Please design the cover that keeps a rocking wedge inside a suction pool cleaner and lets the water in to it.

The datum is the flat face of the wedge's chamber, on the body's axis. The chamber's opening there is 37.6 mm wide and reaches 29.8 mm above and below the axis. The housing around it is 56 mm wide inside, 35.7 mm high above the axis and 32.5 mm below. Its side walls have four 4.6 mm holes, 2.1 mm in front of the face and 19.5 mm above and below the axis.

The wedge's curved end stands 9 mm behind the face. It is solid from 14 to 17.5 mm either side of the middle, and it sweeps 28.7 mm up and down. It may creep forward about 1 mm, no more. Pieces of 15 mm must get through on either stroke.

Suction holds the cover against the face. An owner must be able to take it out with bare fingers, and must not be able to fit it back to front.

PP suits a part that lives by its spring arms, and moulding forms them in one piece with the 2.5 mm plate.

The inlet is 36 × 56 mm, long in the direction of the swing, so 18.6 mm stays open beside the wedge on one stroke and 15.6 mm on the other, which lets pieces of 15 mm through. It sits 1.5 mm off centre to make the flow uneven and help the wedge start, which needs testing. Two rails, 8 mm long, stop 1 mm short of the wedge and face its solid edges. The inlet is waisted to leave material under them.

Slits of 1.4 mm free four arms, each about 2.4 mm thick and 17 mm long. Their 3.8 mm pins reach about 0.8 mm into the holes, so the slits give room to spring back. The pins end in 35 degree ramps, and a finger hooked in the inlet pulls them out.

Two ears on the front strike the chamber if the cover is turned round, so the pins can't reach their holes.

The part in CadQuery (millimetres):

```python
"""Hammer cover. A plate with an offset inlet, two rails that keep the hammer in its groove, and four pins on spring arms.
A finger hooked in the inlet pulls it out over the pins' ramps.
X runs along the body's axis into the chamber, whose flat face lies at X = 41.5; Y runs across and Z up"""

import math
import cadquery as cq

DRAFT = 1
SLOPE = math.tan(math.radians(DRAFT))
WAIST = 146  # the last station in the rows below; the housing's inside runs on past it
CHAMBER_ROWS = [(-60, 29, 41.9, -33.6, 0.1, 0.18), (44, 28, 35.7, -32.5, 0.1, 0.24), (57, 27.8, 32.1, -32.3, 0.11, 0.3), (85, 27.5, 31.8, -32, 0.3, 0.51),
                (110, 27.25, 31.55, -31.75, 0.67, 0.69), (WAIST, 26.9, 31.2, -31.4, 0.91, 0.91)]
HAMMER_AT = 138
HAMMER_L = 90
HAMMER_TIP_R = 2.5
HAMMER_R = HAMMER_L - HAMMER_TIP_R
CHAMBER_MOUTH = 41.5
COVER_T, INLET, INLET_R, INLET_OFFSET = 2.5, (36, 56), 8, 1.5
COVER_RAIL, COVER_RAIL_Y, COVER_EAR = (2.4, 16), 16.5, 8
COVER_PIN_AT = CHAMBER_MOUTH - COVER_T
COVER_PIN_Z = 19.5
COVER_PIN_D = 3.8
COVER_RAMP = (1.4, 1)
COVER_ARM, COVER_ARM_ROOT, COVER_SLIT, HAMMER_PLAY = 2.3, 5, 1.4, 1


def station(x):
    """A workplane across the body, with Y and Z as its axes."""
    return cq.Workplane("YZ", origin=(x, 0, 0))


def conic(start, corner, end):
    """Bezier points of a quarter ellipse that touches both legs of the corner."""
    k = 4 / 3 * (math.sqrt(2) - 1)
    return [start,
            tuple(s + k * (c - s) for s, c in zip(start, corner)),
            tuple(e + k * (c - e) for e, c in zip(end, corner)),
            end]


def oval(x, half, top, bottom, upper, lower, inset=0.0):
    """A section of the body, from a rounded box to an oval. Its keel has draft toward both sides."""
    up_y, up_z, low_y, low_z = upper * half - inset, upper * top - inset, lower * half - inset, -lower * bottom - inset
    half, top, bottom = half - inset, top - inset, bottom + inset
    heel_y, heel_z = half - low_y, bottom + (half - low_y) * SLOPE
    corner_z = bottom + half * SLOPE
    return (
        station(x)
        .moveTo(up_y - half, top)
        .lineTo(half - up_y, top)
        .bezier(conic((half - up_y, top), (half, top), (half, top - up_z)))
        .lineTo(half, bottom + low_z)
        .bezier(conic((half, bottom + low_z), (half, corner_z), (heel_y, heel_z)))
        .lineTo(0, bottom)
        .lineTo(-heel_y, heel_z)
        .bezier(conic((-heel_y, heel_z), (-half, corner_z), (-half, bottom + low_z)))
        .lineTo(-half, top - up_z)
        .bezier(conic((-half, top - up_z), (-half, top), (up_y - half, top)))
        .close()
    )


def cover_inlet():
    """Long enough to leave 18.6 mm open beside the hammer on one stroke and 15.6 mm on the other, and waisted where the rails stand."""
    opening = cq.Sketch().rect(*INLET).vertices().fillet(INLET_R)
    waist = (
        cq.Sketch()
        .rarray(2 * COVER_RAIL_Y + 6, 1, 2, 1)
        .rect(COVER_RAIL[0] + 7, COVER_RAIL[1] + 3)
        .reset()
        .vertices()
        .fillet(2)
    )
    inlet = station(COVER_PIN_AT).center(0, INLET_OFFSET).placeSketch(opening).extrude(COVER_T, taper=DRAFT)
    return inlet.cut(station(COVER_PIN_AT).placeSketch(waist).extrude(COVER_T, taper=-DRAFT))


half, tip = CHAMBER_ROWS[1][1] - 0.2, COVER_PIN_Z + 2.5
cover = oval(COVER_PIN_AT, *CHAMBER_ROWS[1][1:-1], 0.5, inset=0.2).extrude(COVER_T)

# the arms' backs lie against the housing's walls
cover = cover.union(
    station(COVER_PIN_AT)
    .rarray(2 * half - COVER_ARM + 0.22, 1, 2, 1)
    .rect(COVER_ARM + 0.22, 2 * tip)
    .extrude(-2.8)
)

# back to front, these ears strike the chamber and the pins can't reach their holes
cover = cover.union(
    station(COVER_PIN_AT - 2.8)
    .rarray(2 * half - COVER_ARM, 1, 2, 1)
    .rect(COVER_ARM - 0.1, 2 * COVER_ARM_ROOT)
    .extrude(2.8 - COVER_EAR, taper=DRAFT)
)

# the chamber's flange closes these slits from behind
cover = cover.cut(
    station(COVER_PIN_AT)
    .rarray(2 * (half - COVER_ARM) - COVER_SLIT, tip + COVER_ARM_ROOT, 2, 2)
    .rect(COVER_SLIT, tip - COVER_ARM_ROOT)
    .extrude(COVER_T)
).cut(
    station(COVER_PIN_AT)
    .rarray(2 * half, 2 * tip + COVER_SLIT, 2, 2)
    .rect(2 * (COVER_ARM + COVER_SLIT), COVER_SLIT)
    .extrude(COVER_T)
)

rails = cq.Sketch().rarray(2 * COVER_RAIL_Y, 1, 2, 1).rect(*COVER_RAIL).reset().vertices().fillet(0.8)
cover = cover.union(
    station(CHAMBER_MOUTH)
    .placeSketch(rails)
    .extrude(HAMMER_AT - HAMMER_R - CHAMBER_MOUTH - HAMMER_PLAY, taper=DRAFT)
)

pin = [(0, 0), (COVER_PIN_D / 2, 0), (COVER_PIN_D / 2, 3 - COVER_RAMP[1]), (COVER_PIN_D / 2 - COVER_RAMP[0], 3), (0, 3)]
for side in (1, -1):
    for z in (COVER_PIN_Z, -COVER_PIN_Z):
        cover = cover.union(
            cq.Workplane("XY", origin=(COVER_PIN_AT, side * (half - 2), z))
            .polyline([(r, side * h) for r, h in pin])
            .close()
            .revolve(360, (0, 0, 0), (0, 1, 0))
        )

cover = cover.cut(cover_inlet())

result = cover
```
